- Outer half of a small gearbox that pupils open; two per car, 10,000 a year.
- Datum: seam plane z = 0, output axis at (0, 0), x toward the motor. Millimetres.
- Output shaft: 5.4 diameter, turns at 160 rpm and passes out through this half. A hand on the wheel can load this bearing with 41 N.
- Fixed steel pin: 2 diameter at (11.25, 0), ends at z = 10.1.
- Gears reach z = 7.7, with radius 9.33 about the output axis and 7.9 about the pin.
- Motor: 20 diameter, 15 across flats, axis along x in the seam, face at x = 25.9, boss 6 diameter.
- Motor strap: lies at z = 8.6, with a 3.2 x 4.4 window from x = 30.5.
- Other half: holes 1.7 diameter, 3 deep, at (-8.1, ±8.1); pilots for 1.7 screws at (23.1, ±5.5).
- A flat bracket bears on z = 9.2 over x = 15.6 to 25.6. M3 screws pass at (20.6, ±8.75).
- Height across y: 22.4.

At 10,000 a year this is a moulding, parted at the seam. ABS is tough enough for repeated opening, and a greased acetal shaft can run straight in it.

The walls round the gears are 1.3 mm, which leaves 0.2 mm over the gears. The wall is 1.05 mm round the motor and about 0.8 mm outside the M3 holes. Inside corners of the gear room are rounded by 0.65 mm or more.

The shaft runs in a 5.6 mm hole. After its lead-in about 1 mm of length bears: 41 N / (5.4 x 1.0) = 7.6 MPa, and only while a hand presses.

The steel pin ends beyond the outer face, so a 4.2 mm boss stands 2.1 mm proud over a blind seat. It lies clear of the bracket.

The bracket covers the closing screws. Their heads therefore sit in 3.5 mm counterbores, on a seat at z = 7. Two tapered 1.6 mm pegs locate the halves before the screws go in. A half pocket holds the motor, and a small lug catches the strap.

The model, in CadQuery:

```python
"""Gearbox cover."""

from math import copysign, radians, sqrt, tan
import cadquery as cq

SHAFT_D = 5.4
DRAFT, LEAD_IN = 0.7, 0.3
BOX_H, BOX_HALF, BOX_FRONT, BOX_BACK, BOX_CORNER, BOX_WALL = 22.4, 9.2, -11.2, 25.8, 5, 1.3
BULKHEAD, SLEEVE_END, SLEEVE_HALF, BOX_BLEND = 24.2, 36, 8.6, 0.65
MOUNT_X, MOUNT_PITCH, MOUNT_D = 20.6, 17.5, 3.1
CASE_SCREWS, CASE_SCREW_SEAT = [(23.1, 5.5), (23.1, -5.5)], 7
PEGS, PEG_D = [(-8.1, 8.1), (-8.1, -8.1)], 1.6
LUG_X, LUG_W = (30.5, 33.5), 4
MOTOR_D = 20
MOTOR_FLATS = 15
MODULE = 0.5
SMALL_Z = 15
MIDDLE_Z = 30
CENTRES = MODULE * (SMALL_Z + MIDDLE_Z) / 2
PIN_D = 2
JOURNAL_PLAY = 0.2


def rounds(d, z0, z1, at=((0, 0),), draft=0):
    """Bosses or holes of diameter d at z0, which narrow toward z1 by the draft."""
    points = cq.Workplane("XY", origin=(0, 0, z0)).pushPoints(at)
    if draft:
        height = abs(z1 - z0)
        end = d - 2 * height * tan(radians(draft))
        cone = cq.Solid.makeCone(
            d / 2, end / 2, height, cq.Vector(0, 0, 0), cq.Vector(0, 0, copysign(1, z1 - z0))
        )
        return points.eachpoint(lambda loc: cone.moved(loc), True)
    return points.circle(d / 2).extrude(z1 - z0)


def bore(d, mouth, end, at=((0, 0),)):
    """A straight hole with a lead-in chamfer at its mouth."""
    lead_in = rounds(d + 2 * LEAD_IN, mouth, mouth + copysign(LEAD_IN, end - mouth), at, 45)
    return rounds(d, mouth, end, at).union(lead_in)


def sleeve(d, half, start, end, lean):
    """Half a flat-sided tube along x; the face at its start leans by the draft, the one at its end by lean."""
    return (
        cq.Workplane("XZ")
        .polyline([
            (start - half * tan(radians(DRAFT)), 0),
            (end, 0),
            (end - half * tan(radians(lean)), half),
            (start, half),
        ])
        .close()
        .extrude(d, both=True)
        .intersect(cq.Workplane("YZ", origin=(start - 1, 0, 0)).circle(d / 2).extrude(end - start + 2))
    )


def shell_skin():
    """Outside of either shell, with the seam on z = 0."""
    outline = (
        cq.Sketch()
        .push([((BOX_FRONT + BOX_BACK) / 2, 0)])
        .rect(BOX_BACK - BOX_FRONT, BOX_H)
        .reset()
        .vertices("<X")
        .fillet(BOX_CORNER)
    )
    lug = (
        cq.Workplane("XY", origin=(sum(LUG_X) / 2, 0, SLEEVE_HALF))
        .rect(LUG_X[1] - LUG_X[0], LUG_W)
        .extrude(1.1, taper=DRAFT)
    )
    return (
        cq.Workplane("XY")
        .placeSketch(outline)
        .extrude(BOX_HALF, taper=DRAFT)
        .faces(">Z")
        .edges()
        .fillet(0.4)
        .union(sleeve(BOX_H - 0.2, SLEEVE_HALF, BULKHEAD, SLEEVE_END, 3))
        .union(lug)
    )


def gear_room():
    """The room between the walls, the screw blocks and the pegs' bosses, with all its corners rounded."""
    side = BOX_H / 2 - BOX_WALL
    front = BOX_FRONT + BOX_WALL
    peg = PEGS[0][1]
    boss_r, blend = PEG_D / 2 + 0.95, BOX_BLEND + 0.15

    # where the blends between the walls and the pegs' bosses begin and end
    across = side - blend - peg
    along = sqrt((boss_r + blend) ** 2 - across**2)
    near = peg - along
    share = boss_r / (boss_r + blend)
    outer, inner = peg + across * share, peg - along * share

    wire = (
        cq.Workplane("XY")
        .moveTo(front, -near)
        .lineTo(front, near)
        .tangentArcPoint((-outer, inner), relative=False)
        .tangentArcPoint((-inner, outer), relative=False)
        .tangentArcPoint((-near, side), relative=False)
        .lineTo(18, side)
        .lineTo(18, 6.8)
        .lineTo(21.2, 3.5)
        .lineTo(BULKHEAD, 3.5)
        .lineTo(BULKHEAD, -3.5)
        .lineTo(21.2, -3.5)
        .lineTo(18, -6.8)
        .lineTo(18, -side)
        .lineTo(-near, -side)
        .tangentArcPoint((-inner, -outer), relative=False)
        .tangentArcPoint((-outer, -inner), relative=False)
        .tangentArcPoint((front, -near), relative=False)
        .close()
        .val()
    )
    outline = (
        cq.Sketch()
        .face(wire)
        .vertices(cq.selectors.BoxSelector((CENTRES, -BOX_H, -1), (BOX_BACK, BOX_H, 1)))
        .fillet(BOX_BLEND + 0.2)
    )
    return (
        cq.Workplane("XY")
        .placeSketch(outline)
        .extrude(BOX_HALF - BOX_WALL, taper=DRAFT)
        .faces(">Z")
        .edges()
        .fillet(BOX_BLEND)
    )


def shell():
    """What the two shells share: gear room, motor pocket, journal and mounting holes."""
    room = BOX_HALF - BOX_WALL
    return (
        shell_skin()
        .cut(gear_room())
        .cut(sleeve(MOTOR_D + 0.1, MOTOR_FLATS / 2 + 0.05, BOX_BACK + 0.1, SLEEVE_END + 2, 0))
        .cut(cq.Workplane("YZ", origin=(BULKHEAD - 1, 0, 0)).circle(6.2 / 2).extrude(BOX_BACK - BULKHEAD + 2))
        .cut(bore(SHAFT_D + JOURNAL_PLAY, room, BOX_HALF))
        .cut(rounds(MOUNT_D + 0.2, 0, BOX_HALF, [(MOUNT_X, s * MOUNT_PITCH / 2) for s in (-1, 1)], 0.6))
    )


cover = (
    shell()
    .union(rounds(4.2, BOX_HALF, BOX_HALF + 2.1, [(CENTRES, 0)], draft=2))
    .cut(bore(PIN_D + 0.05, BOX_HALF - BOX_WALL, BOX_HALF + 1.1, [(CENTRES, 0)]))
    .cut(rounds(2.1, 0, CASE_SCREW_SEAT, CASE_SCREWS, DRAFT))
    .cut(rounds(3.5, CASE_SCREW_SEAT, BOX_HALF, CASE_SCREWS))
    .union(rounds(PEG_D, 0, -2.4, PEGS, draft=3))
)

result = cover
```
